Inside the fork of a robot's forearm, this shaft takes the wrist's torque, 0.32 N·m at most, from a mitre gear to a 16-tooth belt pulley. Two 5 × 11 × 4 mm ball bearings carry it, pressed on at its ends, with their outer faces 61.5 mm apart. Gear and pulley both have 5 mm bores and are locked by set screws, M4 in the gear and M3 in the pulley, which stand 12.9 and 45.5 mm from the first bearing's outer face. Both must come off again for service, over the bearing seats. Fifty a year; the fork is closed, dry and indoors.

Everything on this shaft has a 5 mm bore, so it is one diameter from end to end: 5 mm and 61.5 mm long, with 0.3 mm chamfers to start the bearings. Without steps, gear and pulley slide on from either side.

Two flats, each 6 mm long and 0.5 mm deep, lie under the set screws. They stop the hubs from slipping, and the burr that a screw raises stays below the round, so the hubs still slide off. The length leaves room to set the mesh of the mitre gears.

The material is free-cutting steel. Even if only a 4.5 mm round is counted at a flat, the torque makes 16 × 320 / (π × 4.5³) = 18 MPa. The bar is cut to length and chamfered on the lathe, milled for the flats, and ground last, because the bearings need a true size for their light press.

The part in FreeCAD (millimetres):

```python
"""Cross shaft."""

import FreeCAD as App
import Part
from FreeCAD import Vector

EDGE = 0.3
MR115 = (5, 11, 4, 7)
SHAFT_D = 5
SHAFT_FLAT = 2
SMALL_PULLEY = {"bore": SHAFT_D, "d": 13, "hub": 6, "length": 14, "screw": 3}
CHEEK_IN = 22.5
CROSS_BEARINGS = (-CHEEK_IN - MR115[2], 31)
MITRE_SCREW = 13.6
CROSS_PULLEY_Y, CROSS_FLAT_W = 16, 6
CROSS_L = CROSS_BEARINGS[1] + MR115[2] - CROSS_BEARINGS[0]
CROSS_FLATS = [y - CROSS_BEARINGS[0] for y in (-MITRE_SCREW, CROSS_PULLEY_Y + SMALL_PULLEY["hub"] / 2)]


def block(xs, ys, zs):
    size = [max(span) - min(span) for span in (xs, ys, zs)]
    return Part.makeBox(*size, Vector(min(xs), min(ys), min(zs)))


r = SHAFT_D / 2
part = Part.makeCylinder(r, CROSS_L)
part = part.makeChamfer(EDGE, [e for e in part.Edges if isinstance(e.Curve, Part.Circle)])
for z in CROSS_FLATS:
    part = part.cut(block((SHAFT_FLAT, SHAFT_D), (-r, r), (z - CROSS_FLAT_W / 2, z + CROSS_FLAT_W / 2)))

result = part
Part.show(result)
```
